A laboratory shaker's controller must know on which side of level each crank stands. So a flag must darken a slotted optical sensor on one side and leave it open on the other. Two per shaker, 4,000 a year, in a closed housing. Dimensions run from the shaft's axis and the crank's front face, a 32 mm disc. The flag lies on this face. An 8 mm shaft passes through, and an M5 screw 11 mm out clamps it under an 8 mm sleeve; 560 N of pushrod force crosses that joint. At level the sensor sits a quarter turn from the screw, clockwise in one drive and anticlockwise in the other. Its 3.4 mm slot is centred 0.5 mm in front of the face and reaches from 17 to 24 mm out. The crank swings 55° either way, and a fixed post stands 2 mm ahead of the face.

The two drives need opposite hands. A flat part does for both, because it can be turned over, so I laser-cut it from sheet without bends. Galvanised steel is opaque and doesn't creep under the clamped sleeve, as a plastic would. At 1 mm thick it runs in the middle of the slot with 1.2 mm free on each side, and 1 mm from the post.

The edge that switches the sensor is a radial line, square to the line from shaft to screw, so it stands at the sensor when the crank is level. The blade behind it spans more than 90°. The sensor therefore stays dark through the whole 55° on that side. A radius of 23 mm takes the blade 6 mm into the slot and 1 mm clear of its floor.

That radial edge would cut the shaft hole in half, so a 16 mm ring closes round it. The 8.2 mm shaft hole and the 5.2 mm screw hole together set the angle.

CAD program (FreeCAD, mm):

```python
"""Vane. It darkens the sensor on one side of level and leaves it open on the other; its edge is level."""

import math

import FreeCAD as App
import Part
from FreeCAD import Vector

THROW = 11
VANE_R = 23
VANE_T = 1
SHAFT_D = 8

top = Vector(0, SHAFT_D, 0)
corner = Vector(math.sqrt(VANE_R**2 - SHAFT_D**2), SHAFT_D, 0)
bottom = Vector(0, -VANE_R, 0)
hub = Vector(0, -SHAFT_D, 0)

outline = Part.Wire([
    Part.LineSegment(top, corner).toShape(),
    Part.Arc(corner, Vector(VANE_R, 0, 0), bottom).toShape(),
    Part.LineSegment(bottom, hub).toShape(),
    Part.Arc(hub, Vector(-SHAFT_D, 0, 0), top).toShape(),
])
vane = Part.Face(outline).extrude(Vector(0, 0, VANE_T))
vane = vane.cut(Part.makeCylinder(SHAFT_D / 2 + 0.1, VANE_T + 2, Vector(0, 0, -1)))
vane = vane.cut(Part.makeCylinder(2.6, VANE_T + 2, Vector(THROW, 0, -1)))

result = vane
Part.show(result)
```
